A thumb slides this button 7.5 mm along the side of a handle to lock a pair of garden shears shut, pushing with up to 50 N, often with wet or gloved hands. It runs in a recess 24.5 mm long, 12.5 mm wide and 2.5 mm deep, and is fixed to a 3 mm knurled steel pin that rises 5 mm above the recess floor, 3.5 mm below the recess's centreline; a light spring on the pin draws the button against the floor. The tool is kept outdoors, and 100,000 buttons are needed a year.

The button rubs on the handle at every use, so I mould it in acetal, a UV-stabilised grade, which slides well and does not rust.

It is 16 × 12 mm, which leaves 0.5 mm of width in the recess and room for the full travel. At 7.5 mm high it stands 5 mm proud of the handle. Both slopes carry small ribs, so a wet thumb can push it either way.

The pin's hole is 0.09 mm undersize for a press fit on the knurl. The underside is cored, leaving walls of about 1.8 mm and a boss round the pin. The outside and the core taper, so a plain two-plate mould releases it.

The pin sits off centre, and this costs wall: only 0.8 to 1 mm remains between the hole and the lower side. I accept that for the first parts, but the 50 N push has to be tested there.

CAD program (OpenSCAD, mm):

```openscad
// Lock button. A ribbed ridge for the thumb. It stands on z = 0 and rises toward -z.

$fn = 96;

eps = 0.01;
TIGHT = 0.09;
DRAFT = 1;
LOCK_V = 3.5;
LOCK_PIN = 3;
BUTTON = [16, 12, 7.5];
BUTTON_V = 7;
RECESS = 2.5;
LOCK_GRIP = 5;

length = BUTTON[0];
width = BUTTON[1];
height = BUTTON[2];
crest = 2.5;
foot = RECESS + 1;
ribs = 5;

slope = [
    for (k = [0 : 2 * ribs]) [
        crest + (length / 2 - crest) * k / (2 * ribs),
        -height + (height - foot) * k / (2 * ribs) + 0.35 * (k % 2)
    ]
];
ridge = concat(
    slope,
    [[length / 2 + 1, 1], [-length / 2 - 1, 1]],
    [for (k = [2 * ribs : -1 : 0]) [-slope[k][0], slope[k][1]]]
);

// The corners (x, z) drawn out along y to both sides.
module prism(corners, reach) {
    rotate([90, 0, 0])
        linear_extrude(height = 2 * reach, center = true)
            polygon(corners);
}

// A rounded block that narrows from z = 0 toward -z.
// Its draft continues above z = 0 by over.
module block(length, width, radius, height, taper, over = 0) {
    hull()
        for (x = [-1, 1], y = [-1, 1])
            translate([x * (length / 2 - radius), y * (width / 2 - radius), -height])
                cylinder(
                    h = height + over,
                    r1 = radius - height * tan(taper),
                    r2 = radius + over * tan(taper)
                );
}

module boss() {
    translate([0, LOCK_V - BUTTON_V, -height])
        cylinder(h = 2 * height, r1 = LOCK_PIN + 0.4, r2 = LOCK_PIN);
}

module core() {
    difference() {
        intersection() {
            block(length - 3.6, width - 3.6, 3, height, DRAFT, eps);
            prism([[-length, 9], [-crest, 2.2 - height], [crest, 2.2 - height], [length, 9]], width);
        }
        boss();
    }
}

module pin() {
    translate([0, LOCK_V - BUTTON_V, 0])
        cylinder(h = 2 * LOCK_GRIP + 1, r = (LOCK_PIN - TIGHT) / 2, center = true);
}

module button() {
    difference() {
        intersection() {
            block(length, width, 4.5, height + 1, 3);
            prism(ridge, width);
        }
        core();
        pin();
    }
}

button();
```
